Between a robot's elbow joint and its forearm, this hollow piece turns the arm through 90° and lets a thin bundle of wires pass. Measured from the crossing of the two axes, each coupling's middle plane lies at 68.5 mm and the space for clamp and cover begins at 62.5 mm; each neighbour is 116 mm across and brings a flange, 96 mm outside and 81 inside, with 16 radial teeth 1.6 mm high, 2 mm wide at the tip, flanks at 30° to the face, one tooth, on the side toward the other port, 2.5 mm wider, and a 2 mm key pin standing 4 mm proud on an 85.5 mm circle, 11.25° counterclockwise from that tooth as one looks into the port. The clamps have 30° groove faces, a 90.8 mm bore and two screws of 3.5 kN each; the joint's peak is 150 N m, the place is splashed, and 5,000 are needed a year.

A hollow curve with two openings suits a casting: A356 in a metal mould with a sand core that leaves through the 81 mm ports, then heat treatment to T6 and machining of both couplings. The body is a quarter ring 116 mm across, flush with its neighbours, on a centreline radius of 62.5 mm.

Bending hardly loads the neck: 90 mm outside and 81 inside, it bears 150,000 / 24,600 = 6 MPa at 150 N m. The flat ring behind each port, which leads this load out to the wall, bears more. Along the neck's middle circle pull 150,000 / (π × 42.75²) = 26 N per mm, about 11 mm inside the wall. At the wall's own 4 mm that would give up to 6 × 26 × 11 / 4² = 107 MPa, so the ring is 6.1 mm thick: 46 MPa, a quarter of the 185 MPa at which the T6 casting yields. The clamp's pull on the narrow rim matters too, so both roots of the neck have 1 mm radii. The 16 pockets leave 0.6 mm free under the teeth's tips, so that the flanks carry. A 2.4 mm hole takes the key pin only in the right position.

CAD program (FreeCAD, mm):

```python
"""Elbow bend."""

import math

import FreeCAD as App
import Part
from FreeCAD import Vector

PORT_WALL, NECK_FILLET = 1.75, 1  # under the coupling, times the housing's wall; both roots of the neck
FLANK = 30  # of the coupling's teeth and of the clamp's vee
TEETH, TOOTH_TIP, KEY_EXTRA = 16, 2, 2.5  # one tooth is wider
KEY_HOLE = 2.4
KEY_HOLE_DEPTH = 4.3
LAND_GAP = 0.2  # between the lands, so that the flanks carry

R = 58  # housing
WALL = 3.5
PORT = 62.5  # joint axis to the port's face
BAND = 12  # gap between two housings, which clamp and band fill
RIDGE_R = 48  # coupling
RIDGE = 2.5  # half the vee's width at the ridge
NECK_R = 45
BORE_R = 40.5
TOOTH = 1.6

ORIGIN, Z_AXIS = Vector(0, 0, 0), Vector(0, 0, 1)


def polar(r, degrees):
    return r * math.cos(math.radians(degrees)), r * math.sin(math.radians(degrees))


def section(*corners):
    """A half section to revolve about z. A corner is (r, z) or, after the first, (r, z, fillet radius)."""
    points = [Vector(c[0], 0, c[1]) for c in corners]
    edges = []
    start = points[0]
    for i in range(1, len(points)):
        end = after = points[i]
        if len(corners[i]) == 3:
            radius = corners[i][2]
            back = (points[i - 1] - points[i]).normalize()
            ahead = (points[(i + 1) % len(points)] - points[i]).normalize()
            half = back.getAngle(ahead) / 2
            end = points[i] + back * (radius / math.tan(half))
            after = points[i] + ahead * (radius / math.tan(half))
            middle = points[i] + (back + ahead).normalize() * (radius / math.sin(half) - radius)
            edges.append(Part.LineSegment(start, end).toShape())
            edges.append(Part.Arc(end, middle, after).toShape())
        else:
            edges.append(Part.LineSegment(start, end).toShape())
        start = after
    edges.append(Part.LineSegment(start, points[0]).toShape())
    return Part.Face(Part.Wire(edges))


def drilled(d, depth):
    """A blind hole along -z, with the drill's point under it."""
    profile = section((0, 0), (0, -depth - 0.3 * d), (d / 2, -depth), (d / 2, 0))
    return profile.revolve(ORIGIN, Z_AXIS, 360)


def key_pin():
    """On the land beside the wide tooth."""
    return polar((BORE_R + NECK_R) / 2, 180 / TEETH)


def vee(r):
    """Half the width of the two flanges together at radius r."""
    return RIDGE + (RIDGE_R - r) * math.tan(math.radians(FLANK))


def tooth_foot(k):
    """Half the width of tooth k on its land."""
    return (TOOTH_TIP + KEY_EXTRA * (k == 0)) / 2 + TOOTH / math.tan(math.radians(FLANK))


def pocket_floor():
    return LAND_GAP / 2 - TOOTH - TOOTH_TIP / 2 * math.tan(math.radians(FLANK))


def wedges(bottom):
    """The ring of teeth as radial prisms, from the toothed flange's land down to z = bottom."""
    teeth = []
    for k in range(TEETH):
        foot = tooth_foot(k)
        tip = foot - (LAND_GAP / 2 - bottom) / math.tan(math.radians(FLANK))
        corners = [(foot, LAND_GAP / 2), (-foot, LAND_GAP / 2)]
        corners += [(-tip, bottom), (tip, bottom)] if tip > 0.01 else [(0, bottom)]
        points = [Vector(BORE_R - 1, y, z) for y, z in corners]
        profile = Part.Face(Part.makePolygon(points + points[:1]))
        tooth = profile.extrude(Vector(RIDGE_R - BORE_R + 2, 0, 0))
        teeth.append(tooth.rotated(ORIGIN, Z_AXIS, 360 * k / TEETH))
    return teeth


def pocket_flange():
    """The vee flange with pockets that stands on every port."""
    face, foot = -BAND / 2, NECK_R + 2 * NECK_FILLET
    flange = section(
        (BORE_R, face - 1), (foot, face - 1), (foot, face), (NECK_R, face, NECK_FILLET), (NECK_R, -vee(NECK_R), NECK_FILLET),
        (RIDGE_R, -RIDGE), (RIDGE_R, -LAND_GAP / 2), (BORE_R, -LAND_GAP / 2),
    ).revolve(ORIGIN, Z_AXIS, 360)
    flange = flange.cut(wedges(pocket_floor()))
    return flange.cut(drilled(KEY_HOLE, KEY_HOLE_DEPTH).translated(Vector(*key_pin(), -LAND_GAP / 2)))


SIDE = App.Rotation(Vector(1, 0, 1), 180)  # turns z into the port's direction
BEND_PORTS = (
    App.Placement(Vector(0, 0, PORT + BAND / 2), App.Rotation()),
    App.Placement(Vector(PORT + BAND / 2, 0, 0), SIDE),
)


def bend_body(r):
    """A quarter of a ring from the +z port to the +x port; the origin is where the two axes cross."""
    disc = Part.Face(Part.Wire(Part.makeCircle(r, Vector(0, 0, PORT))))
    return disc.revolve(Vector(PORT, 0, PORT), Vector(0, -1, 0), 90)


def bend_room():
    end = PORT - PORT_WALL * WALL
    box = Part.makeBox(R + end, 2 * R, R + end, Vector(-R, -R, -R))
    return bend_body(R - WALL - 0.5).common(box)


bore_depth = BAND / 2 + PORT_WALL * WALL + 1
bore = Part.makeCylinder(BORE_R, bore_depth, Vector(0, 0, -bore_depth))
flange = pocket_flange()

bend = bend_body(R).cut(bend_room())
bend = bend.cut([bore.transformed(port.toMatrix()) for port in BEND_PORTS])
bend = bend.fuse([flange.transformed(port.toMatrix()) for port in BEND_PORTS])

result = bend
Part.show(result)
```
